- Pulls a cooler's lid down on its seal and holds it there; worked by one wet hand.
- Datum: the axis of the 6.35 mm pin in the lid from which it hangs, in a pocket 21 mm wide whose rear wall is 12 mm behind the axis.
- The tub's keeper is a fork of two prongs, 11 mm apart, with a cup of 10.3 mm radius under them. The cup's centre is 60.5 mm from the datum.
- Shut, it must pull with about 30 N; passing the cup's lip takes about 4 mm more travel. No more than 70 N by hand.
- The two shells vary by about 1 mm.
- When free, it must not swing back under the closing lid, or catch in the fork as the lid rises.
- Salt, sun, frost; 10,000 a year.

Shells that vary by a millimetre call for something that stretches, so the whole latch is one piece of EPDM, compression moulded with a side core for the eye. The ball's centre is 55.5 mm from the pin, 5 mm short of the cup, and that shortfall is the closing stretch.

Only the neck should give. It is 9 × 7.5 mm, passes the 11 mm fork with 1 mm each side, and at 55 N carries about 0.8 MPa. The head above it is 17 mm wide and much deeper. The ball is 20 mm across, to sit in the cup.

A backstop on the head meets the pocket's rear wall, which keeps the hanging latch out from under the lid. Below the ball a 17 mm shank, too wide for the fork and flush with the grip, leaves no edge to hook. The T is 72 mm long for the fingers. The eye's hole is 6.7 mm, free on the pin.

The part in FreeCAD (millimetres):

```python
"""Latch. The eye is at the origin, and the strap hangs along -z. It is drawn unstretched, so its ball overlaps the keeper"""

import math

import FreeCAD as App
import Part
from FreeCAD import Vector

EYE_R, EYE_W, EYE_HOLE, HEAD_L, HEEL, BACKSTOP_AT, BACKSTOP = 8, 18, 6.7, 24, 5, 11, 5.7
NECK_AT, NECK_W, NECK_R, LATCH_T = 33, 9, 2, 7.5
BALL_R, BALL_AT, TEE_AT, TEE_L, TEE_T = 10, 55.5, 82, 60, 12


def rounded_rect(w, h, r, y=0, z=0):
    dx, dy = w / 2 - r, h / 2 - r
    centers = [(dx, y + dy), (-dx, y + dy), (-dx, y - dy), (dx, y - dy)]
    edges = []
    for i, (cx, cy) in enumerate(centers):
        arc = Part.makeCircle(r, Vector(cx, cy, z), Vector(0, 0, 1), 90 * i, 90 * (i + 1))
        nx, ny = centers[(i + 1) % 4]
        # the side runs from the end of this corner to the start of the next
        ox, oy = [(0, r), (-r, 0), (0, -r), (r, 0)][i]
        side = Part.makeLine(Vector(cx + ox, cy + oy, z), Vector(nx + ox, ny + oy, z))
        edges += [arc, side]
    return Part.Wire(edges)


width, depth = EYE_W - 1, 2 * EYE_R - 1
swell = HEEL * BACKSTOP_AT / HEAD_L
neck = rounded_rect(NECK_W, LATCH_T, 1.5, z=-NECK_AT)
latch = Part.makeLoft(
    [
        rounded_rect(width, depth, 2),  # a stout head, so that the neck alone stretches
        # its back meets the pocket, so it can't swing under the lid
        rounded_rect(width, depth + swell + BACKSTOP, 2, y=(swell - BACKSTOP) / 2, z=-BACKSTOP_AT),
        rounded_rect(width, depth + HEEL, 2, y=HEEL / 2, z=-HEAD_L),
        neck,
    ],
    True,  # solid
    True,  # ruled
)
latch = latch.fuse(Part.Face(neck).extrude(Vector(0, 0, NECK_AT - BALL_AT)))
latch = latch.fuse(Part.makeSphere(BALL_R, Vector(0, 0, -BALL_AT)))
# where the neck enters the ball
latch = latch.makeFillet(
    NECK_R,
    [e for e in latch.Edges if all(-BALL_AT < v.Z < BALL_R - BALL_AT for v in e.Vertexes)],
)

eye = Part.makeCylinder(EYE_R, EYE_W, Vector(-EYE_W / 2, 0, 0), Vector(1, 0, 0))

# a shank wider than the fork and flush with the T, so that neither hooks on the keeper
shank = Part.Face(rounded_rect(width, TEE_T, 2, z=-BALL_AT)).extrude(
    Vector(0, 0, BALL_AT - TEE_AT)
)

# the T is a slot along an arc whose ends rise by 5
tee_r = ((TEE_L / 2) ** 2 + 5 ** 2) / (2 * 5)
tee_angle = math.asin(TEE_L / 2 / tee_r)
inner_r, outer_r = tee_r - TEE_T / 2, tee_r + TEE_T / 2
inner_x, inner_z = inner_r * math.sin(tee_angle), -inner_r * math.cos(tee_angle)
outer_x, outer_z = outer_r * math.sin(tee_angle), -outer_r * math.cos(tee_angle)
tip_x = tee_r * math.sin(tee_angle) + TEE_T / 2 * math.cos(tee_angle)
tip_z = -tee_r * math.cos(tee_angle) + TEE_T / 2 * math.sin(tee_angle)
tee_points = [
    Vector(x, -TEE_T / 2, z)
    for x, z in (
        (-inner_x, inner_z),
        (0, -inner_r),
        (inner_x, inner_z),
        (tip_x, tip_z),
        (outer_x, outer_z),
        (0, -outer_r),
        (-outer_x, outer_z),
        (-tip_x, tip_z),
        (-inner_x, inner_z),
    )
]
tee_wire = Part.Wire([Part.Arc(*tee_points[i:i + 3]).toShape() for i in (0, 2, 4, 6)])
tee = Part.Face(tee_wire).extrude(Vector(0, TEE_T, 0))
tee = tee.makeFillet(4, [e for e in tee.Edges if isinstance(e.Curve, Part.Circle)])
tee.translate(Vector(0, 0, tee_r - TEE_AT))

eye_hole = Part.makeCylinder(EYE_HOLE / 2, EYE_W, Vector(-EYE_W / 2, 0, 0), Vector(1, 0, 0))

result = latch.fuse(eye).fuse(shank).fuse(tee).cut(eye_hole).removeSplitter()
Part.show(result)
```
